At the rear of a laser cutter, 3000 m³/h of fume must pass from a square duct into a round hose connection. The duct is a steel tube 200 mm square outside with 5 mm walls; the connection is a steel pipe of 200 mm outside and 194 mm inside diameter on the same axis. This piece joins the two airtight, against 3 kPa of suction, hot dust and the pull of a hose. Yearly need: 150.

Pipe and duct have the same outside width, so a plate of 200 mm would end exactly where the pipe touches its edges and leave no place for a weld. The plate is therefore 208 mm square. It stands out 4 mm all round, which gives a corner for a fillet weld to the duct on one face and to the pipe on the other.

It is laser cut from 3 mm S235, the same thickness as the pipe's wall. The opening is 188 mm, 3 mm inside the pipe's bore on each side, so the whole pipe end sits on metal even if it is placed slightly off centre. The air passes at 0.83 / 0.0278 = 30 m/s. The outer corners have a 5 mm radius.

The model, in CadQuery:

```python
"""Duct outlet."""

import cadquery as cq

HEAVY_SHEET = 3

DUCT = 200
SPIGOT_D = 200

piece = (
    cq.Workplane("XZ")
    .rect(DUCT + 8, DUCT + 8)
    .extrude(-HEAVY_SHEET)
    .edges("|Y")
    .fillet(5)
    .faces("<Y")
    .workplane(origin=(0, 0, 0))
    .hole(SPIGOT_D - 12)
)

result = piece
```
